- Two pivots in a toy's steering need a pin: one where a sprung lever swings on the base, one where a roller turns under the lever's end.
- Pivot on the base: the lever's hub is 6 mm high with a 2.15 mm bore, and stands on an ABS post. The post has a 1.97 mm hole, 3.8 mm deep. The hub needs 0.2 mm of lift.
- Roller: 2.15 mm bore, 2.9 mm long, with a recess below it 4.0 mm across and 1.0 mm deep. After a 0.15 mm gap comes the lever, in acetal, with a 1.95 mm blind hole 6.95 mm deep.
- Neither lever nor roller may drop off, and nothing may stick out of the recess.
- Side load: up to 4.5 N at each pivot, swinging slowly, greased. At the base it acts 4.8 mm above the post, and the lever adds a tilting moment of 20 N mm.
- 200,000 a year in all.

Add up the two stacks and they agree: 0.2 + 6 + 3.8 mm, and 2.9 + 0.15 + 6.95 mm, are both 10 mm. One pin therefore serves both pivots, which leaves one part to order and none to mix up.

It is 2 mm steel wire with a head, 10 mm long under it. Cold heading makes that in a stroke or two without waste, which suits 200,000 a year. The plain shank then grips the plastic by its press fit, at most 0.05 mm in the acetal lever and 0.03 mm in the ABS post, and nickel keeps off rust. The order gives 2 h8 over the nickel, which is 1.986 to 2.000 mm, and no knurl: rolling one would raise its crests above that, and the ABS post can crack under a tighter press than 0.03 mm. Neither fit has a torque to hold that would call for one. The thinnest pin still has a press of 0.016 mm in the post.

The head is 3.6 mm across, wide enough to hold a part with a 2.15 mm bore. At 0.8 mm high it lies 0.2 mm deep in the roller's recess. The tip is chamfered to find its hole.

Strength isn't in question. At the base 4.5 × 4.8 + 20 = 42 N mm, which is 53 MPa in a 2 mm pin, far below the steel's yield.

The model, in build123d:

```python
"""Lever pin."""

from build123d import *

SHAFT_D = 2  # h8 over the nickel, and no knurl: the ABS post can crack under a tighter press
LEVER_PIN_L = 10
HEAD_D = 3.6
HEAD_H = 0.8


def shaft_profile(length, head=0):
    r = SHAFT_D / 2
    foot = [(0, -HEAD_H), (head / 2 - 0.25, -HEAD_H), (head / 2, 0.25 - HEAD_H), (head / 2, 0), (r, 0)] if head else [(0, 0), (r - 0.2, 0), (r, 0.3)]
    return foot + [(r, length - 0.3), (r - 0.2, length), (0, length)]


length = LEVER_PIN_L
head = HEAD_D

with BuildPart() as part:
    with BuildSketch(Plane.XZ):
        Polygon(*shaft_profile(length, head), align=None)
    revolve(axis=Axis.Z)

result = part.part
```
